A small tracked robot's free wheels need a quiet running surface under a hard plastic link track, indoors. Distances run outward from the wheel's middle plane. The tyre sits on a plastic rim whose radius grows from 20.83 mm at 8 mm to 21.0 mm at 18 mm, where a lip of 22 mm radius begins. The track's inner flats pass at radius 23.56 mm, and its guide horns run out to 7.5 mm. Each tyre bears up to 7 N at about 150 rpm. It must hold without glue and be replaceable by hand; we use 12,000 a year.

Holding without glue means stretching the tyre over the rim, so the material has to be soft. I choose TPE, which runs in an ordinary injection mould, and 12,000 a year justifies one. The bore follows the rim's taper at 0.3 mm less radius. That is a stretch of 0.3 / 20.8 = 1.4%, which grips and still lets a technician roll the tyre off.

The outside is moulded at 23.5 mm in radius, with a wall of about 2.8 mm. On the rim it grows by nearly 0.3 mm, so the track's flats press slightly into it. The tyre fills the rim from 8 to 18 mm. It meets the lip on one side and leaves 0.5 mm to the guide horns on the other. The outside tapers slightly, so that the ring leaves the mould along its axis, and the outer edges are eased by 0.6 mm.

The part in CadQuery (millimetres):

```python
"""Idler tyre."""

import math
import cadquery as cq

DRAFT = math.tan(math.radians(1))
IDLER_R = 23.5
IDLER_RIM_R = 21
TYRE_Z, TYRE_EDGE = (8, 18), 0.6
TYRE_STRETCH = 0.3  # the soft tyre's bore is so much under the rim's radius


def rim_radius(z):
    """The idler's rim, over which the tyre is stretched."""
    return IDLER_RIM_R - (TYRE_Z[1] - z) * DRAFT


z0, z1 = TYRE_Z
section = [
    (rim_radius(z0) - TYRE_STRETCH, z0),
    (IDLER_R - (z1 - z0) * DRAFT * 0.6, z0),
    (IDLER_R, z1 - TYRE_EDGE),
    (IDLER_R - TYRE_EDGE, z1),
    (rim_radius(z1) - TYRE_STRETCH, z1),
]
tyre = (
    cq.Workplane("XZ")
    .polyline(section)
    .close()
    .revolve(360, (0, 0, 0), (0, 1, 0))
)
# round the outer edge below and the bore's edge above
tyre = tyre.faces("<Z").edges(cq.selectors.RadiusNthSelector(-1)).fillet(TYRE_EDGE)
tyre = tyre.faces(">Z").edges(cq.selectors.RadiusNthSelector(0)).fillet(TYRE_EDGE)

result = tyre
```
